The tail of a delivery vehicle needs a cover below the cargo box, between two side skirts whose edges are 942 mm apart. Heights count from the skirts' lower edge. The box's underside is at 398 mm. Two cross beams ahead of the cover offer screw points: 390 mm either side of the centreline at 358, and 355 mm either side at 10. All four lie 38 mm ahead of the box's rear face. On each side the cover carries an ultrasonic sensor at 220 out and 150 up, a tail lamp at 260 and 290, and an indicator at 385 and 290, all with 24 mm round bosses. A rubber touch strip runs along its foot, with a lead 270 to the left at 16. It meets weather and bumps. 300 a year.

At 938 × 396 mm this is a big panel for only 300 a year, so I form it from 3 mm ABS on a one-sided tool instead of paying for an injection mould. It stops 2 mm short of both skirts and, in height, of the box. Its bowed middle stands behind the box's rear face, which leaves a slot up to 14 mm wide there; rain that runs in falls out at the open foot.

The face bows outward by roughly 20 mm from its sides to the middle and leans forward toward the top. That curve stiffens the thin sheet, and since nothing turns back on itself, the panel lifts straight off the tool.

All four edges are plain saw cuts. Six drilled holes of 24.5 mm take the bosses of sensors and lamps, and one of 8 mm takes the strip's lead. Forming can't make screw bosses, so the back stays smooth for bonded brackets. Paint protects the ABS from the sun.

The part in build123d (millimetres):

```python
"""Rear fascia.

x runs to the vehicle's left from its centreline, y rearward and z up. The skirts' lower edge, the brief's zero height, lies at z = 180.
The tables and helpers also serve the vehicle's other formed panels.
"""

import math
from functools import cache
from build123d import *

HALF_WIDTH = 520
WALL, SEAM, BOND = 3, 2, 0.1  # formed wall, gap between panels, and adhesive line, which is drawn at its thinnest
CARRIER_WALL = 2.5
ROUTED_R = 5.5
BEHIND = WALL + BOND  # depth of what is bonded to a panel's back
NOSE_END, BELT_Z, LIP_Z = 254, 577, 292
FASCIA_X, FENDER_END, TAIL_X, SKIRT_Z = 318, 209, 470, 180
FACE_X, FACE_Z, FACE_SPLIT, FACE_R = 396, (503, 1240), 734, (70, 48)  # the black face; corner radii below and above
COWL_SEAM = ((-300, 1191), (-178, 1191), (-50, 1280), (105, 1372), (180, 1402), (300, 1402))  # y, z
FRONT_ARCH, REAR_ARCH = (32, 240, 245), (1098, 198, 292)  # y, z, radius
SKIRT_EDGE = ((190, 409), (857, 501), (985, 462))  # the skirt's lower edge between the arches
FENDER_HEEL = 412
TRIM_PROUD = 4
FLARE_LAND = 24
FLARES = {"fender": (FRONT_ARCH, 511, 3, 50), "skirt": (REAR_ARCH, HALF_WIDTH, 0, 30)}  # the raised lip round an arch: x of its foot, its yaw, and how deep its flank runs
PEDESTAL_Z = 1503
NOSE = (
    (((110, -378, 255), (300, -370, 255), (435, -353, 255), (492, -300, 255), (499, -150, 255), (517, 40, 255), (521, 290, 255)),
     ((110, -378, 280), (300, -370, 280), (435, -353, 280), (492, -300, 280), (499, -150, 280), (517, 40, 280), (521, 290, 280)),
     ((110, -378, 328), (300, -370, 328), (433, -352, 332), (489, -299, 336), (498, -150, 345), (517, 40, 350), (521, 290, 350)),  # lip
     ((110, -347, 358), (300, -331, 372), (402, -302, 412), (455, -254, 425), (494, -140, 440), (517, 40, 450), (521, 290, 450)),  # root of the flare
     ((110, -353, 458), (295, -335, 458), (399, -306, 462), (446, -260, 470), (488, -140, 500), (515, 40, 520), (521, 290, 520)),  # chin crease
     ((110, -333, 500), (290, -317, 500), (402, -300, 505), (434, -270, 520), (477, -140, 565), (512, 40, 572), (521, 290, 572)),  # foot of the face
     ((110, -304, 820), (290, -288, 820), (404, -272, 820), (433, -244, 820), (475, -125, 850), (512, 50, 880), (521, 290, 900)),
     ((110, -233, 1247), (290, -219, 1245), (403, -205, 1228), (434, -176, 1200), (470, -62, 1282), (506, 88, 1370), (521, 290, 1408)),  # head of the face
     ((110, -221, 1277), (285, -207, 1274), (382, -190, 1264), (414, -158, 1264), (452, -42, 1350), (490, 112, 1457), (509, 290, 1457)),  # brow and shoulder
     ((55, -166, 1308), (118, -163, 1309), (160, -156, 1312), (178, -130, 1325), (198, -20, 1385), (192, 125, 1457), (168, 251, 1457)),  # pedestal's foot
     ((38, 40, 1462), (77, 40, 1471), (100, 36, 1480), (114, 51, 1480), (127, 99, 1482), (137, 170, 1489), (133, 246, 1484)),  # the scoop under the lidar
     ((35, 56, 1503), (70, 58, 1503), (92, 62, 1503), (105, 78, 1503), (112, 125, 1503), (114, 190, 1503), (108, 243, 1503)),  # pedestal's top
     ((30, 76, 1503), (60, 78, 1503), (78, 82, 1503), (88, 92, 1503), (93, 130, 1503), (95, 186, 1503), (90, 225, 1503))),
    (200, 200, 16, 16, 200, 200, 28), (0, 5, 12, 30, 8, 10, 200, 12, 26, 22, 8, 14, 0))
TAIL = (  # the side skirts and this cover
    (((514, 150, 140), (514, 1464, 140), (200, 1490, 140)),
     ((514, 150, 165), (514, 1464, 165), (200, 1490, 165)),
     ((520, 150, 390), (520, 1466, 390), (200, 1492, 390)),
     ((520, 150, 590), (520, 1458, 590), (200, 1474, 590)),
     ((520, 150, 620), (520, 1458, 620), (200, 1474, 620))),
    (10, 55, 200), (0, 5, 60, 5, 0))
BUMPER_Z, BUMPER_END, BAND_X = (132, 217), -215, 370
BUMPER = (
    (((110, -385, 100), (300, -372, 100), (440, -355, 100), (497, -312, 100), (502, -170, 100)),
     ((110, -385, 120), (300, -372, 120), (440, -355, 120), (497, -312, 120), (502, -170, 120)),
     ((110, -380, 217), (300, -367, 217), (437, -349, 217), (491, -308, 217), (497, -175, 217)),
     ((90, -345, 217), (280, -333, 217), (420, -322, 217), (460, -295, 217), (462, -205, 217))),
    (200, 200, 30, 30, 10), (0, 5, 7, 0))
BAND = (  # the bumper's upper band, between the lidars
    (((110, -372, 190), (290, -361, 190), (362, -353, 190), (373, -290, 190)),
     ((110, -372, 320), (290, -361, 320), (362, -353, 320), (373, -290, 320))),
    (200, 200, 18, 5), (0, 0))
SILL = (  # rings along x, each a whole outline in y and z
    (((380, 295, 163), (380, 741, 177), (380, 817, 156), (380, 821, 272), (380, 700, 256), (380, 298, 230)),
     ((395, 295, 163), (395, 741, 177), (395, 817, 156), (395, 821, 272), (395, 700, 256), (395, 298, 230)),
     ((515, 305, 173), (515, 745, 188), (515, 808, 169), (515, 812, 256), (515, 745, 229), (515, 308, 211)),
     ((515, 320, 185), (515, 748, 200), (515, 794, 188), (515, 796, 232), (515, 748, 216), (515, 321, 199))),
    (10, 25, 12, 19, 25, 10), (0, 5, 9, 0))
STRIP_Z = 150
REAR_STRIP_Z = 196
DISPLAY_Z = 945
DISPLAY_LIT = (464, 152)
STATUS_X = {"Green": -344, "Yellow": -321, "Blue": -298}
STATUS_Z = 1160
STATUS_D = 18
BUTTON_AT = (177, 1157)
LAMP_X = 308
LAMP_Z = 620
LAMP_R = 104
LAMP_BAR = 28
CORNER_LAMP = ((-72, 578), (-172, 636), (-330, 636), (-330, 578))  # y, z
BOSS_HOLE = 24.5
SONAR_FRONT, SONAR_FENDER, SONAR_SKIRT, SONAR_REAR = (220, 400), (-185, 522), (645, 524), (220, 330)
FLAP_Y, FLAP_Z = (20, 172), (820, 1075)
POD_X = (457, 523)
POD_Y = 210
POD_W = 58
POD_Z = (1235, 1514)
LIDAR_D = 103
CORNER_LIDAR = (426, -286)
MAST_Y = 156
RISER_D = 160
TAIL_LAMP = (260, 470, 150, 44)  # x, z, width, height
REAR_INDICATOR = (385, TAIL_LAMP[1], 80, TAIL_LAMP[3])
TUBE = 40
CRADLE_X = 403
RIVET_NUT_HEAD = 1.5
COVER_X = CRADLE_X + TUBE / 2 + RIVET_NUT_HEAD
LOOM_X = 270
SHEET_T = 2
UP, DOWN, AHEAD, ASTERN = (0, 0, 1), (0, 0, -1), (0, -1, 0), (0, 1, 0)
SIDES = (1, -1)  # left, right
FAR = 2000


def aim(origin, z_dir, x_dir=None):
    """A place whose z axis points along z_dir."""
    z_dir = Vector(z_dir).normalized()
    x_dir = Vector(x_dir or ((1, 0, 0) if abs(z_dir.X) < 0.9 else (0, 1, 0)))
    return Plane(origin, (x_dir - z_dir * x_dir.dot(z_dir)).normalized(), z_dir).location


def polar(radius, angle):
    return radius * math.cos(math.radians(angle)), radius * math.sin(math.radians(angle))


def block(xs, ys, zs):
    """A box between two values on each axis."""
    xs, ys, zs = sorted(xs), sorted(ys), sorted(zs)
    return Solid.make_box(xs[1] - xs[0], ys[1] - ys[0], zs[1] - zs[0], Plane((xs[0], ys[0], zs[0])))


def outline(points, radius=0):
    """A face within a polygon, its corners rounded by one radius or by one each."""
    area = sum(a[0] * b[1] - a[1] * b[0] for a, b in zip(points, [*points[1:], points[0]]))
    face = Face(Wire.make_polygon(points if area > 0 else points[::-1]))
    for point, r in zip(points, radius if isinstance(radius, (tuple, list)) else [radius] * len(points)):
        if r:
            face = face.fillet_2d(r, [face.vertices().sort_by_distance(point)[0]])
    return face


def blended(lines, blends, closed):
    """Rounds the corners of parallel polylines alike, and gives each as a chain of parabolas by their control points."""
    count, chains = len(lines[0]), [[] for _ in lines]
    for k in range(count if closed else count - 1):
        j = (k + 1) % count
        length = sum((line[j] - line[k]).length for line in lines) / len(lines)
        a, b = min(blends[k] / length, 0.5), 1 - min(blends[j] / length, 0.5)
        stops = [a, (a + b) / 2, b] if b - a > 0.12 else [(a + b) / 2]
        for line, chain in zip(lines, chains):
            chain += [line[k] + (line[j] - line[k]) * t for t in stops + [1] * bool(blends[j])]
    return [chain + chain[:1] * closed for chain in chains]


def whole_rings(cage):
    """The cage's rings all round, with a blend for each point."""
    rings, blends = [[Vector(p) for p in ring] for ring in cage[0]], cage[1]
    if len({p.X for p in rings[0]}) == 1:
        return rings, blends
    return [ring + [Vector(-p.X, p.Y, p.Z) for p in ring[::-1]] for ring in rings], blends + blends[::-1]


def inset(rings, depth):
    """The rings moved inward, so that the surface lies deeper by depth everywhere."""
    moved = []
    for i, ring in enumerate(rings):
        moved.append([])
        for k, p in enumerate(ring):
            along = (p - ring[k - 1], ring[(k + 1) % len(ring)] - p)
            rising = [(rings[j][k] - p) * (j - i) for j in (i - 1, i + 1) if 0 <= j < len(rings)]
            normals = [a.cross(b).normalized() for a in along for b in rising]
            mean = sum(normals, Vector()).normalized()
            shift = mean * (len(normals) / sum(mean.dot(n) for n in normals))
            for n in normals * 4 if shift.length > 1.1 else ():  # at a corner, the place that is equally far from all its faces
                shift += n * (1 - n.dot(shift)) * 0.7
            moved[-1].append(p - shift * depth)
    return moved


@cache
def control_grid(cage, depth):
    rings, blends = whole_rings(cage)
    grid = blended(list(zip(*blended(rings, blends, True))), cage[2], False)
    moved = inset(list(zip(*grid[:-1])), depth)
    return [*zip(*moved)] + [[ring[0] for ring in moved]]


def patches(grid):
    return [[column[j:j + 3] for column in grid[i:i + 3]] for i in range(0, len(grid) - 1, 2) for j in range(0, len(grid[0]) - 1, 2)]


def solid_of(grid):
    ends = [Face(Wire([Edge.make_bezier(*(c[j] for c in grid[i:i + 3])) for i in range(0, len(grid) - 1, 2)])) for j in (0, -1)]
    return Solid(Shell([*map(Face.make_bezier_surface, patches(grid)), *ends])).fix()


@cache
def skin(cage, depth=0):
    """The smooth solid of a cage, its surface lying deeper by depth."""
    return solid_of(control_grid(cage, depth))


@cache
def on_skin(cage, start, way, depth=0, reach=2 * FAR):
    """The place where a line from outside first meets the skin; z points out of it, x lies level."""
    spans = list(zip(start, Vector(start) + Vector(way) * reach))
    near = [p for p in patches(control_grid(cage, depth))
            if all(min(v) <= max(span) and min(span) <= max(v) for v, span in zip(zip(*(q for row in p for q in row)), spans))]
    hits = [hit for p in near for hit in Face.make_bezier_surface(p).find_intersection_points(Axis(start, way))]
    point, normal = min(hits, key=lambda hit: hit[0].dot(Vector(way)))
    normal *= -math.copysign(1, normal.dot(Vector(way)))
    return aim(point, normal, Vector(UP).cross(normal))


def on_front(cage, x, z, depth=0):
    return on_skin(cage, (x, -FAR, z), ASTERN, depth)


def on_rear(cage, x, z, depth=0):
    return on_skin(cage, (x, FAR, z), AHEAD, depth)


def on_side(cage, side, y, z, depth=0):
    return on_skin(cage, (side * FAR, y, z), (-side, 0, 0), depth)


VIEWS = {"+X": (Plane.YZ, 1), "-X": (Plane.YZ, -1), "-Y": (Plane.XZ.offset(-200), 1), "+Y": (Plane.XZ, -1), "+Z": (Plane.XY, 1)}


def oval(at, size, play=0.5):
    return Pos(*at) * SlotOverall(size[0] + 2 * play, size[1] + 2 * play, mode=Mode.PRIVATE).face()


def disc(at, d):
    return Pos(*at) * Face(Wire.make_circle(d / 2))


def window(xs, ys, radius=0):
    return outline([(xs[0], ys[0]), (xs[1], ys[0]), (xs[1], ys[1]), (xs[0], ys[1])], radius)


def face_outline(grow):
    low, high = (r + grow for r in FACE_R)
    return window((-FACE_X - grow, FACE_X + grow), (FACE_Z[0] - grow, FACE_Z[1] + grow), (low, low, high, high))


def round_face():
    return window((-500, 500), (450, 1300)) - face_outline(0)


def lamp_outline(grow, tip=0):
    """The headlamp's triangle, one tip toward +x unless turned."""
    return outline([polar(LAMP_R + 2 * grow, tip + a) for a in (0, 120, 240)], max(16 + grow, 3 if grow > -LAMP_BAR - 1 else 2))


def lamp_openings():
    return [Pos(s * LAMP_X, LAMP_Z) * lamp_outline(5.5, 90 + 90 * s) for s in SIDES]


def display_opening(grow):  # its corners take the router's radius
    w, h = (v / 2 + grow for v in DISPLAY_LIT)
    return window((-w, w), (DISPLAY_Z - h, DISPLAY_Z + h), ROUTED_R)


def beside_seam(way, width=SEAM):
    """All that lies above (1) or below (-1) the cowl's seam."""
    line = [(y, z + way * -width / 2) for y, z in COWL_SEAM]
    return outline(line + [(line[-1][0], 1300 + way * 300), (line[0][0], 1300 + way * 300)], (0, 20, 600, 300, 100, 0, 0, 0))


def flap_opening():
    return window((FLAP_Y[0] - SEAM - 1, FLAP_Y[1] + SEAM), (FLAP_Z[0] - SEAM, FLAP_Z[1] + SEAM), ROUTED_R)


def riser_screws():
    return [polar(RISER_D / 2 - 16, a) for a in (45, 135, 225, 315)]


def bumper_screws():
    return [(s * x, y) for s in SIDES for x, y in ((150, -320), (320, -330))]


def pod_notch(side):
    return window((side * (POD_X[0] - 1.5), side * 600), (POD_Y - POD_W / 2 - 1.5, POD_Y + POD_W / 2 + 1.5), (13.5, 0, 0, 13.5))


def pod_slot():
    return oval((0, 0), (600, POD_W), 1.5).rotate(Axis.Z, 90).moved(Pos(POD_Y, POD_Z[0] + 300))


@cache
def panel_plan(name):
    """A panel's cage, depth under the skin, pull, the box that it is sawn to, and what the router takes out in each view."""
    gap, arch = SEAM / 2, lambda a: disc(a[:2], 2 * a[2])
    outer = (FACE_X + SEAM, 600)
    if name == "cowl":
        return NOSE, 0, "+Z", ((-600, 600), (-400, NOSE_END), (COWL_SEAM[0][1] + gap, 1600)), {
            "-Y": [face_outline(SEAM)], "+X": [beside_seam(-1)], "-X": [beside_seam(-1)], "+Z": [*map(pod_notch, SIDES)]}
    if name == "nose side":
        lamp = outline([(CORNER_LAMP[0][0] + 30, BELT_Z - 16), *CORNER_LAMP[1:3], (-330, BELT_Z - 16)], (0, 20, 0, 0))
        return NOSE, 0, "+X", (outer, (-400, NOSE_END), (BELT_Z + gap, 1500)), {
            "+X": [beside_seam(1), pod_slot(), lamp, flap_opening()]}
    if name == "flap":  # sawn, so its corners are square
        return NOSE, 0, "+X", ((480, 600), FLAP_Y, FLAP_Z), {}
    if name == "corner lamp":
        return NOSE, BEHIND, "+X", ((FACE_X + 4, 600), (-400, CORNER_LAMP[0][0] + 20), (BELT_Z - 12, CORNER_LAMP[1][1] + 12)), {}
    if name == "fender":
        return NOSE, 0, "+X", ((FASCIA_X + gap, 600), (-400, FENDER_END), (LIP_Z, BELT_Z - gap)), {
            "+X": [arch(FRONT_ARCH), window((100, 300), (200, FENDER_HEEL))], "-Y": [face_outline(SEAM)]}
    if name == "fascia":
        return NOSE, 0, "-Y", ((-FASCIA_X + gap, FASCIA_X - gap), (-400, -200), (LIP_Z, FACE_Z[0] - SEAM)), {}
    if name == "upper face":
        return NOSE, 0, "-Y", ((-FACE_X, FACE_X), (-400, -100), (FACE_SPLIT + gap, FACE_Z[1])), {"-Y": [round_face()]}
    if name == "lower face":
        return NOSE, 0, "-Y", ((-FACE_X, FACE_X), (-400, -100), (FACE_Z[0], FACE_SPLIT - gap)), {"-Y": [round_face(), *lamp_openings()]}
    if name == "face carrier":  # laps behind all the nose's panels and ties them together
        return NOSE, BEHIND, "-Y", ((-FACE_X - 20, FACE_X + 20), (-400, -182), (FACE_Z[0] - 24, FACE_Z[1] + 16)), {
            "-Y": [display_opening(3), *lamp_openings(), *(window((s * (FACE_X + 1), s * 500), (BELT_Z - 16, 652), (ROUTED_R, 0, 0, ROUTED_R)) for s in SIDES)]}
    if name == "skirt":
        return TAIL, 0, "+X", ((TAIL_X + gap, 600), (FENDER_END + SEAM, 1600), (SKIRT_Z, BELT_Z - gap)), {
            "+X": [arch(REAR_ARCH), outline([*SKIRT_EDGE, (SKIRT_EDGE[-1][0], 100), (SKIRT_EDGE[0][0], 100)], (0, 40, 0, 0, 0))]}
    if name == "rear fascia":
        return TAIL, 0, "+Y", ((-TAIL_X + gap, TAIL_X - gap), (1400, 1600), (SKIRT_Z, BELT_Z - gap)), {}
    if name == "bumper":
        room = outline([(-462, -100), (-462, -250), (-360, -250), (-340, -306), (340, -306), (360, -250), (462, -250), (462, -100)], (0, 10, 10, 10, 10, 10, 10, 0))
        return BUMPER, 0, "+Z", ((-600, 600), (-400, BUMPER_END), (BUMPER_Z[0], 300)), {
            "+Z": [room, *(disc((s * CORNER_LIDAR[0], CORNER_LIDAR[1]), LIDAR_D + 2) for s in SIDES)]}
    if name == "bumper band":
        return BAND, 0, "-Y", ((-BAND_X, BAND_X), (-400, -318), (BUMPER_Z[1] + 1, LIP_Z - 1)), {}
    if name == "sill blade":
        return SILL, 0, "+X", ((COVER_X + SHEET_T + BOND, 600), (200, 900), (100, 300)), {}


def corner_led_place(side):
    return on_side(NOSE, side, -200, BELT_Z + 26, BEHIND + WALL)


def status_place(x):
    return on_front(NOSE, x, STATUS_Z, BEHIND + CARRIER_WALL)


def panel_holes(name):
    """The holes that are drilled in a panel, each as its place on the outer face and its diameter."""
    if name == "cowl":
        return [(Pos(x, MAST_Y + y, PEDESTAL_Z), d) for points, d in (([(0, 0)], BOSS_HOLE), (riser_screws(), 10)) for x, y in points]
    if name == "nose side":
        return [(on_side(NOSE, 1, *BUTTON_AT), BOSS_HOLE)]
    if name == "face carrier":
        return [(status_place(x) * Pos(0, 0, CARRIER_WALL), STATUS_D + 0.5) for x in STATUS_X.values()]
    if name == "corner lamp":
        return [(corner_led_place(1) * Pos(0, 0, WALL), 10.2)]
    if name == "fender":
        return [(on_side(NOSE, 1, *SONAR_FENDER), BOSS_HOLE)]
    if name == "fascia":
        return [(on_front(NOSE, s * SONAR_FRONT[0], SONAR_FRONT[1]), BOSS_HOLE) for s in SIDES]
    if name == "skirt":
        return [(on_side(TAIL, 1, *SONAR_SKIRT), BOSS_HOLE)]
    if name == "rear fascia":
        return [(on_rear(TAIL, LOOM_X, REAR_STRIP_Z), 8), *((on_rear(TAIL, s * x, z), BOSS_HOLE) for s in SIDES for x, z in (SONAR_REAR, TAIL_LAMP[:2], REAR_INDICATOR[:2]))]
    if name == "bumper":
        return [(on_front(BUMPER, LOOM_X, STRIP_Z), 8), *((Pos(*point, BUMPER_Z[1]), 7) for point in bumper_screws())]
    return []


def panel_wall(name):
    return CARRIER_WALL if name == "face carrier" else WALL


def flare(name, deeper):
    """The raised lip round a wheel arch: a flat land with a flank of 45 degrees."""
    (y, z, radius), x, yaw, high = FLARES[name]
    edge = radius + FLARE_LAND - deeper * math.tan(math.pi / 8)
    with BuildPart() as lip:
        with BuildSketch(Plane.XZ):
            add(outline([(0, -deeper), (edge, -deeper), (edge + high, -deeper - high), (0, -deeper - high)], (0, 8 - deeper, 0, 0)))
        revolve(axis=Axis.Z)
    return aim((x + TRIM_PROUD, y, z), (*polar(1, -yaw), 0), DOWN) * lip.part


@cache
def panel_solid(name, deeper):
    """All that lies behind a panel's outer face, or behind one that much deeper."""
    cage, depth = panel_plan(name)[:2]
    return skin(cage, depth + deeper) + flare(name, deeper) if name in FLARES else skin(cage, depth + deeper)


name = "rear fascia"

box, trims = panel_plan(name)[3:]
with BuildPart() as panel:
    add(panel_solid(name, 0) & block(*box))
    add(panel_solid(name, panel_wall(name)), mode=Mode.SUBTRACT)
    for view, faces in trims.items():
        plane, way = VIEWS[view]
        for face in faces:
            extrude(plane * face, amount=FAR, dir=plane.z_dir * way, mode=Mode.SUBTRACT, clean=False)
    for place, d in panel_holes(name):
        with Locations(place):
            Cylinder(d / 2, 4 * WALL, mode=Mode.SUBTRACT)

result = panel.part
```
